- Raised rim round the control opening in a cart's steel end plate, on which the door's seal closes. The controls behind need IP54.
- Datum: middle of the opening, and the end plate's outer face z = 0.
- Opening: 287 x 177, corner radius 5.
- Door: sheet pan, inner face at z = 18.5 when shut, 352 x 222 inside its rims.
- Seal: hollow sponge on the door, 8 wide and 5 high, running from 3 to 11 outside the opening's edge. It seals best at 30% squeeze.
- Hinge lugs stand above and below, from 104 off the middle.
- Splash and dust in workshops. The end plate is welded and painted.
- 60 a year.

The seal fixes the height. At 30% squeeze its 5 mm become 3.5, so the land must stand at 18.5 - 3.5 = 15 above the end plate. Plate of 15 mm gives that height directly and flat, where a bent rim would need four corners welded and dressed.

The ring is laser-cut in S235 and must be welded all round, so that water cannot creep under it. Its inside matches the opening at 287 x 177. The ring is 14 wide and its land, between two chamfers of 0.5, is 13, which leaves 2.5 on either side of the 8 mm seal for a door that hangs slightly off.

The outside, 315 x 205, clears the hinge lugs and stands well inside the door's rims, so splash meets the rim before the seal. The outer corners have a radius of 19, concentric with the inner 5, so the land stays equally wide round the bends.

The gap to the hinge lugs is only 104 - 102.5 = 1.5, and a fillet of 4 mm leg does not fit in it. So the outer back edge has a bevel of 5 x 45°, which the weld fills flush before the lugs are put on. The seam then runs all round within the ring's outline.

The laser leaves the land's inner and outer edges sharp, and a hand that reaches for the controls passes over them. The chamfer of 0.5 on both is there for that hand.

The part in CadQuery (millimetres):

```python
"""Door frame."""

import cadquery as cq

FRAME_W, FRAME_H, FRAME_RIM, FRAME_T = 315, 205, 14, 15
WELD_BEVEL, EDGE_BREAK = 5, 0.5

opening = (
    cq.Workplane("XY")
    .box(FRAME_W - 2 * FRAME_RIM, FRAME_H - 2 * FRAME_RIM, FRAME_T, centered=(True, True, False))
    .edges("|Z")
    .fillet(5)
)

ring = (
    cq.Workplane("XY")
    .box(FRAME_W, FRAME_H, FRAME_T, centered=(True, True, False))
    .edges("|Z")
    .fillet(5 + FRAME_RIM)
    .faces("<Z")
    .edges()
    .chamfer(WELD_BEVEL)  # filled flush by the weld, clear of the hinge lugs
    .cut(opening)
    .faces(">Z")
    .edges()
    .chamfer(EDGE_BREAK)  # both edges of the land lie open to the hand
)

result = ring
```
